The shaft of a direct-drive motor turns at up to 1,000 rpm and carries a toothed magnet rotor. Datum: mounting face, z = 0, output side positive.

- Output: 14 mm diameter to z = 37; key 5 × 5 × 25 mm, seat 3 mm deep, centred at z = 21.
- Bearings: bore 15 mm, width 11 mm, at z = −2 to −13 and −118 to −129; tight; inner rings 21.4 mm outside.
- Rotor: z = −22 to −111.5, slid on from the rear. Bore 20 mm, with a tab 4 mm wide and 2 mm high. Its axially magnetised rings must not be short-circuited.
- A sensor magnet's holder, with a 4.96 × 5 mm stem, is glued into the rear end.
- Loads: 9.3 N m; 220 N across at z = 21; 65 N along, both ways. The rotor pulls sideways with about 8 kN per mm off centre, across a gap of only 0.08 mm.
- 5,000 a year.

A magnetic steel would short-circuit the axial magnets, so the shaft is austenitic stainless 303, which also turns freely. It is turned, milled, and ground between centres.

Stiffness sets the middle. At 19.94 mm it resists with 48EI/L³ = 47 kN a mm before the groove is cut, against the rotor's 8. The cores slide on with 0.06 mm of play for adhesive, up to a 21.2 mm collar. That collar stays inside the bearing's inner ring.

A groove 4.04 mm wide takes the tabs and flares at the rear, where they enter. Its floor lies 7.8 mm from the axis, just outside the bearing journal, which therefore stays whole.

The journals are 15.01 mm, with grinding reliefs 0.2 mm deep at the shoulders. At the key seat an 11 mm core sees 36 MPa of torsion and 21 of bending, or 65 MPa combined, well below a yield near 240. The rear hole is 5 mm wide and 6.5 mm deep, so the stem cannot bottom.

The part in CadQuery (millimetres):

```python
"""Shaft."""

import math
import cadquery as cq

FRONT_L = 19
STACK_L = 96
SHEET_T = 0.5  # stator and cores are stacked under load to their height within 0.25, with a sheet more or less as the strip runs
SETS, CORE_SHEETS, LAST_SHEETS = 3, 28, 27  # the rear core is stacked last, with the sheets that bring the whole rotor to its length within 0.25
CORE_STACKS = [CORE_SHEETS] * (2 * SETS - 1) + [LAST_SHEETS]
FRONT_GAP = 1  # to the front spigot; the rotor's rear end takes the scatter, and has more room
MAGNET_T = 2
CORE_BORE = 20
TAB_W = 4
TAB_H = 2
ROTOR_L = sum(CORE_STACKS) * SHEET_T + SETS * MAGNET_T
SHAFT_D, SHAFT_OUT, SHAFT_CHAMFER = 14, 37, 0.5
KEY_W = 5
KEY_L = 25
KEY_DEPTH = 3
KEY_MID = 21
KEY_SEAT_W, KEY_SEAT_L = KEY_W - 0.03, KEY_L + 0.2  # P9
BEARING_BORE = 15
BEARING_W = 11
JOURNAL_D = BEARING_BORE + 0.01
CORE_SEAT_D, COLLAR_D, NECK_D = CORE_BORE - 0.06, 21.2, 19.6  # the cores slide on and are bonded; stiff against the magnets' side pull
TAB_SEAT_W, TAB_SEAT_FLOOR, FLARE, FLARE_L = TAB_W + 0.04, CORE_BORE / 2 - TAB_H - 0.2, 0.5, 3
RELIEF_W, RELIEF_DEPTH, LEAD_IN = 1.1, 0.2, 0.3
STEM_D = 5
STEM_L = 5
LIP_T = 2
SPIGOT_L = 2
STACK_END = -FRONT_L - STACK_L
ROTOR_FRONT = -FRONT_L - SPIGOT_L - FRONT_GAP
FRONT_SHOULDER = -LIP_T - BEARING_W
REAR_SHOULDER = STACK_END - 3
SHAFT_END = REAR_SHOULDER - BEARING_W - 0.5


def turned(points):
    """A half section (radius, z), revolved about Z."""
    return cq.Workplane("XZ").polyline(points).close().revolve(360, (0, 0, 0), (0, 1, 0))


def rise(length, draft):
    return length * math.tan(math.radians(draft))


JOURNAL_START = -LIP_T + 0.5
ROTOR_END = ROTOR_FRONT - ROTOR_L
STEM_HOLE = STEM_L + 1.5
CENTRE_CONE = 4  # centre hole

out, journal, collar, core, neck = SHAFT_D / 2, JOURNAL_D / 2, COLLAR_D / 2, CORE_SEAT_D / 2, NECK_D / 2
shaft = turned([
    (0, SHAFT_OUT), (out - SHAFT_CHAMFER, SHAFT_OUT), (out, SHAFT_OUT - SHAFT_CHAMFER), (out, JOURNAL_START),
    (journal, JOURNAL_START - SHAFT_CHAMFER), (journal, FRONT_SHOULDER),
    (collar, FRONT_SHOULDER), (collar, ROTOR_FRONT), (core, ROTOR_FRONT), (core, ROTOR_END), (neck, ROTOR_END - 1),
    (neck, REAR_SHOULDER), (journal, REAR_SHOULDER), (journal, SHAFT_END + LEAD_IN), (journal - LEAD_IN, SHAFT_END), (0, SHAFT_END)])
# Reliefs at the shoulders
for r, z in ((journal, FRONT_SHOULDER), (journal, REAR_SHOULDER - RELIEF_W)):
    shaft = shaft.cut(turned([(r - RELIEF_DEPTH, z), (r, z), (r, z + RELIEF_W), (r - RELIEF_DEPTH, z + RELIEF_W)]))
# Centre hole in front, seat of the magnet carrier behind
shaft = shaft.cut(turned([(0, SHAFT_OUT), (CENTRE_CONE / 2, SHAFT_OUT), (0, SHAFT_OUT - CENTRE_CONE / 2 / math.tan(math.radians(30)))]))
shaft = shaft.cut(turned([(0, SHAFT_END), (STEM_D / 2 + LEAD_IN, SHAFT_END), (STEM_D / 2, SHAFT_END + LEAD_IN), (STEM_D / 2, SHAFT_END + STEM_HOLE), (0, SHAFT_END + STEM_HOLE + rise(STEM_D / 2, 31))]))
# Key seat
key_seat = (
    cq.Workplane(cq.Plane((0, out - KEY_DEPTH, KEY_MID), (0, 0, 1), (0, 1, 0)))
    .slot2D(KEY_SEAT_L, KEY_SEAT_W)
    .extrude(KEY_DEPTH)
)
shaft = shaft.cut(key_seat)
# Groove for the cores' tabs, flared where they enter
side = TAB_SEAT_W / 2
groove = (
    cq.Workplane(cq.Plane((0, TAB_SEAT_FLOOR, 0), (0, 0, 1), (0, 1, 0)))
    .moveTo((ROTOR_FRONT + REAR_SHOULDER) / 2, 0)
    .slot2D(ROTOR_FRONT - REAR_SHOULDER + TAB_SEAT_W, TAB_SEAT_W)
    .extrude(collar - TAB_SEAT_FLOOR)
    .polyline([(REAR_SHOULDER, -side - FLARE), (REAR_SHOULDER + FLARE_L, -side), (REAR_SHOULDER + FLARE_L, side), (REAR_SHOULDER, side + FLARE)])
    .close()
    .extrude(collar - TAB_SEAT_FLOOR)
)
shaft = shaft.cut(groove)

result = shaft
```
